- Middle block of a hand-set needle positioner. It slides 12.7 mm along a lower rail and carries a second slide, at right angles, on its back.
- Datum: lower deck, x from the block's middle along travel, y from the rail's centre.
- Lower rail: 25.4 wide, 8 high. Balls of 3.175 run 13.7 each side and 4.25 above the deck on paired 2 mm hard rods, 2.8 apart. One pair is backed by a 2.5 mm adjusting strip.
- Hanging from the block: a drive nut with 6 mm shank at x −10.1, y +4.5, and a 2.5 mm spring post at x +11.8, y −5.
- Standing in the lower rail: a 3 mm stop pin at y +4.5, at x +6.4 in mid travel, its tip 10.6 above the deck.
- On each end of the block: a 0.5 mm end plate, on two M2.5 screws at y ±22, 7.5 above the deck.
- Upper carriage: 38.1 long, 12.7 travel, for an identical rail section. Its screw bracket takes the rail's first 6.4 mm, on two screws 19 apart.
- Load: 50 N down, 84 ahead of the middle.
- Low mass matters. Room air; 500 a year.

Two slides meet in this block, so I cut both from one piece of aluminium: the channel from below, the upper rail from above. No joint between them can shift. Steel would be 2.9 times as heavy, and the hard rods already take the ball loads.

The block is 43.45 mm long, 50.8 wide and 13 high, with the 8 mm rail above that. The 50 N load makes 4.2 N m, which the length spreads along the ball rows. Grooves 4.8 mm wide hold each pair of rods between their walls. They are 1.8 deep, but one in the channel is 2.8 mm deeper for the strip, and three M2.5 screws press on it through the wall.

The roof over the channel is 4.9 mm thick. Seats for nut and post go 4 mm into it, leaving at least 0.9. A slot 3 mm deep in the roof, for a stop pin, keeps the block on its rail. The upper rail has open-ended pockets for its own nut and spring. The block is black anodised.

CAD program (build123d, mm):

```python
"""Saddle. The X carriage, with the Y rail on its back. Origin on the X deck."""

import math
from build123d import *

UP = (Align.CENTER, Align.CENTER, Align.MIN)
DOWN = (Align.CENTER, Align.CENTER, Align.MAX)
AHEAD = (Align.MIN, Align.CENTER, Align.MIN)
ON_LINE = (Align.CENTER, Align.MIN)
FLIP = (180, 0, 0)
LEAD_D, LEAD = 4.76, IN / 100  # drive screws, 3/16-100 UNS
PITCH = {2: 0.4, 2.5: 0.45, 3: 0.5, 4: 0.7, 5: 0.8, 6: 0.75, 8: 0.75, LEAD_D: LEAD}
TAP_DRILL = {2: 1.6, 2.5: 2.05, 3: 2.5, 4: 3.3, 5: 4.2, 6: 5.25, 8: 7.25, LEAD_D: 4.5}
END_THREAD = 2.5
BRACKET_THREAD = 2.5
SADDLE_GIB_THREAD = 2.5
DRILL_POINT = 140
PIN_PRESS = 0.02
EDGE = 0.2  # broken edges
BASE_W = 2 * IN
RAIL_H = 8
ROOF_H = 8.5
TRACK_H = ROOF_H / 2
DECK_GAP = 0.4
ROD_D, ROD_SPACING = 2, 2.8
GROOVE_W, GROOVE_DEPTH = ROD_D + ROD_SPACING, 1.8
RACE_AT = 0.7  # the balls run on a ground flat, that far from the rod's axis
BALL_D = IN / 8
GIB_ROOM = 0.3
GIB_T = {"X": 2.5, "Y": 1.5, "Z": 1.5}
GIB_SIDE = {"X": -1, "Y": 1, "Z": -1}
ROD_PLAY = 0.5
RUN_OUT_R = 5
END_PLATE_T = 0.5
END_TAP_L = 5.5
TRAVEL = IN / 2
RAIL_W = 1 * IN
PLATE_L = 2.25 * IN
SADDLE_H = 13
SADDLE_END_SCREW_Y, SADDLE_END_SCREW_H = 22, 7.5
SADDLE_GIB_SCREWS = 3
SADDLE_GIB_PITCH = 18.5
SCREW_SIDE = 4.5
POST_AT = 34  # from the carriage's end plate
NUT_D = 8.5
NUT_SHANK_D = 6
NUT_FLAT = 1
NUT_POCKET_W = 9
OVERRUN = 0.3  # each drive ends on its own nut, that far before the carriage meets its stop
STOP_AT = 35
STOP_D = 3
STOP_SLOT_W = 4
STOP_SLOT_DEPTH = 3
SPRING_SIDE = -5
ANCHOR_AT = 9
SPRING_SLOT_W, SPRING_FLOOR, POST_ROOM = 6, 2.5, 2.2  # the slot ends that far beyond a post's axis
POST_SHANK_D = 2.5
SEAT_DEPTH = 4
THRUST_AT = TRAVEL / 2  # the bracket's inner face
BRACKET_GAP = 0.1  # to the rail, so that the two fitted screws alone place the bracket
BRACKET_L, BRACKET_SCREW_SPACING = 7, 19
SHOULDER_D = 3
SHOULDER_SEAT_L, BRACKET_TAP_L = 2.8, 8  # the shoulder stops short of the seat's floor, so the head clamps
COLLAR_H = 1.5
THRUST_T = 1
BODY_L = 1.75 * IN
BODY_W = 1.5 * IN
BODY_END_SCREW_X, BODY_END_SCREW_H = 15.5, 11
BODY_GIB_SCREWS = 3
BODY_GIB_PITCH = 13
Z_RAIL_W = 0.75 * IN
CARRIAGE_L = BODY_W
CARRIAGE_END_SCREW_Y, CARRIAGE_END_SCREW_H = IN / 2, 12
CARRIAGE_GIB_SCREWS, CARRIAGE_GIB_PITCH = 2, 19
CONTACT = math.asin(ROD_SPACING / (BALL_D + 2 * RACE_AT))  # the slant at which a ball meets its rods
TRACK_GAP = (BALL_D + 2 * RACE_AT) * math.cos(CONTACT) + ROD_D - 2 * GROOVE_DEPTH  # between rail and carriage
SADDLE_L = PLATE_L - TRAVEL - 2 * END_PLATE_T
SHORT_ROD = BODY_W - ROD_PLAY
WIDTH = {"X": RAIL_W, "Y": RAIL_W, "Z": Z_RAIL_W}  # of the rails
LENGTH = {"X": SADDLE_L, "Y": BODY_W, "Z": CARRIAGE_L}  # of the carriages
GIB_BACK = {a: WIDTH[a] / 2 + TRACK_GAP + GROOVE_DEPTH + GIB_T[a] for a in "XYZ"}  # where the set screws meet the gib
GIB_WALL = {a: outside / 2 - GIB_BACK[a] for a, outside in zip("XYZ", (BASE_W, BODY_L, BODY_W))}
GIB_ROW = {"X": (SADDLE_GIB_SCREWS, SADDLE_GIB_PITCH), "Y": (BODY_GIB_SCREWS, BODY_GIB_PITCH), "Z": (CARRIAGE_GIB_SCREWS, CARRIAGE_GIB_PITCH)}
END_SCREW_AT = {"X": (SADDLE_END_SCREW_Y, SADDLE_END_SCREW_H), "Y": (BODY_END_SCREW_X, BODY_END_SCREW_H), "Z": (CARRIAGE_END_SCREW_Y, CARRIAGE_END_SCREW_H)}
RAIL_AT = THRUST_AT + BRACKET_GAP
NUT_AT = THRUST_AT + THRUST_T + COLLAR_H + NUT_D / 2 - NUT_FLAT  # from the end plate; at the knob end its flat meets the collar
BRACKET_AT = THRUST_AT - BRACKET_L / 2
SLOT_INSET = SPRING_SLOT_W / 2 - POST_ROOM
SPRING_SLOT_ENDS = (RAIL_AT, POST_AT + TRAVEL - SLOT_INSET)  # centres of the round ends
NUT_POCKET_ENDS = (RAIL_AT, NUT_AT + TRAVEL - (NUT_POCKET_W - NUT_D) / 2)  # its far end stops the nut
STOP_SLOT_L = TRAVEL + 2 * OVERRUN + STOP_D
STOP_SLOT_X = {a: STOP_AT - TRAVEL / 2 - END_PLATE_T - LENGTH[a] / 2 for a in "XY"}  # from the carriage's middle
Y_RAIL = Plane((0, -BASE_W / 2, DECK_GAP + SADDLE_H), x_dir=(0, 1, 0), z_dir=(0, 0, 1))


def drilled(d, depth):
    """A blind hole with its drill point, down from the origin."""
    with BuildPart() as hole:
        Cylinder(d / 2, depth, align=DOWN)
        with Locations((0, 0, -depth)):
            Cone(0, d / 2, d / 2 / math.tan(math.radians(DRILL_POINT / 2)), align=DOWN)
    return hole.part


def tap_drill_depth(d, depth):
    return depth + 2 * PITCH[d]


def tapped(d, depth):
    """A blind thread and its tap drill's hole, down from the origin."""
    with BuildPart() as hole:
        Cylinder(d / 2, depth, align=DOWN)
        add(drilled(TAP_DRILL[d], tap_drill_depth(d, depth)))
    return hole.part


def seat(d, depth):
    """A flat-bottomed bore with a lead-in, down from the origin."""
    with BuildPart() as hole:
        Cylinder(d / 2, depth, align=DOWN)
        Cone(d / 2, d / 2 + EDGE, EDGE, align=DOWN)
    return hole.part


def rail(width, start, end, rod_length):
    """The inner bar of a slide. Each flank has a groove for two rods."""
    with BuildPart() as bar:
        with Locations((start, 0)):
            Box(end - start, width, RAIL_H, align=AHEAD)
        with BuildSketch(Plane.XY.offset(TRACK_H)):
            with Locations((start + (rod_length + ROD_PLAY) / 2, 0)), GridLocations(0, width + 2 * (RUN_OUT_R - GROOVE_DEPTH), 1, 2):
                SlotCenterToCenter(rod_length + ROD_PLAY, 2 * RUN_OUT_R)
        extrude(amount=GROOVE_W / 2, both=True, mode=Mode.SUBTRACT)
    return bar.part


def channel(axis):
    """The room in a carriage for its rail; the groove on the gib's side is deeper"""
    width, gib = WIDTH[axis] + 2 * TRACK_GAP, GIB_T[axis] + GIB_ROOM
    with BuildPart() as room:
        with BuildSketch(Plane.YZ):
            Rectangle(width, ROOF_H, align=ON_LINE)
            with Locations((GIB_SIDE[axis] * gib / 2, TRACK_H)):
                Rectangle(width + 2 * GROOVE_DEPTH + gib, GROOVE_W)
        extrude(amount=LENGTH[axis] / 2, both=True)
    return room.part


def rail_pockets():
    """What is cut into the X and Y rails for nut, spring, stop pin and bracket"""
    with BuildPart() as cuts:
        with BuildSketch():
            SlotCenterPoint((sum(NUT_POCKET_ENDS) / 2, SCREW_SIDE), (NUT_POCKET_ENDS[0], SCREW_SIDE), NUT_POCKET_W)
        extrude(amount=RAIL_H)
        with BuildSketch(Plane.XY.offset(SPRING_FLOOR)):
            SlotCenterPoint((sum(SPRING_SLOT_ENDS) / 2, SPRING_SIDE), (SPRING_SLOT_ENDS[0], SPRING_SIDE), SPRING_SLOT_W)
        extrude(amount=RAIL_H - SPRING_FLOOR)
        with Locations((STOP_AT, SCREW_SIDE, RAIL_H)):
            add(seat(STOP_D - PIN_PRESS, SEAT_DEPTH))
        with Locations((ANCHOR_AT, SPRING_SIDE, SPRING_FLOOR)):
            add(seat(POST_SHANK_D, SEAT_DEPTH))
        with Locations((BRACKET_AT, 0)), GridLocations(0, BRACKET_SCREW_SPACING, 1, 2):
            add(seat(SHOULDER_D, SHOULDER_SEAT_L))
            add(tapped(BRACKET_THREAD, BRACKET_TAP_L))
    return cuts.part


def roof_seat_places(axis):
    """x, y and diameter of the seats for nut and spring post in the X and Y carriages."""
    start = -LENGTH[axis] / 2 - END_PLATE_T
    return [(start + NUT_AT, SCREW_SIDE, NUT_SHANK_D), (start + POST_AT, SPRING_SIDE, POST_SHANK_D)]


def roof_pockets(axis):
    """Those seats in the roof of the channel, and the slot whose ends stop the carriage"""
    with BuildPart() as cuts:
        for x, y, d in roof_seat_places(axis):
            with Locations((x, y, ROOF_H)):
                add(seat(d, SEAT_DEPTH), rotation=FLIP)
        with BuildSketch(Plane.XY.offset(ROOF_H)), Locations((STOP_SLOT_X[axis], SCREW_SIDE)):
            SlotOverall(STOP_SLOT_L, STOP_SLOT_W)
        extrude(amount=STOP_SLOT_DEPTH)
    return cuts.part


def end_screw_places(axis, beyond=0):
    """Two places on each end of a carriage, or that far beyond it, z outward."""
    side, height = END_SCREW_AT[axis]
    return [Location((end * (LENGTH[axis] / 2 + beyond), y, height), (0, end * 90, 0)) for end in (-1, 1) for y in (-side, side)]


def gib_screw_places(axis, behind):
    """A row of places that far behind a carriage's gib, z outward."""
    (count, pitch), side = GIB_ROW[axis], GIB_SIDE[axis]
    return [Location(((i - (count - 1) / 2) * pitch, side * (GIB_BACK[axis] + behind), TRACK_H), (-side * 90, 0, 0)) for i in range(count)]


def carriage_holes(axis, gib_thread):
    """The threads for a carriage's end plates and gib screws."""
    with BuildPart() as holes:
        with Locations(end_screw_places(axis)):
            add(tapped(END_THREAD, END_TAP_L))
        with Locations(gib_screw_places(axis, GIB_WALL[axis])):
            Cylinder(gib_thread / 2, GIB_WALL[axis], align=DOWN)
    return holes.part


with BuildPart() as saddle:
    with Locations((0, 0, DECK_GAP)):
        Box(SADDLE_L, BASE_W, SADDLE_H, align=UP)
    chamfer(saddle.edges().filter_by(Axis.X).sort_by(Axis((0, 0, 0), (0, 1, 1)))[:-1], EDGE)  # the rail ends on the fourth edge
    add(channel("X"), mode=Mode.SUBTRACT)
    add(roof_pockets("X"), mode=Mode.SUBTRACT)
    add(carriage_holes("X", SADDLE_GIB_THREAD), mode=Mode.SUBTRACT)
    with Locations(Y_RAIL):
        add(rail(RAIL_W, RAIL_AT, BASE_W, SHORT_ROD))
        add(rail_pockets(), mode=Mode.SUBTRACT)

result = saddle.part
```
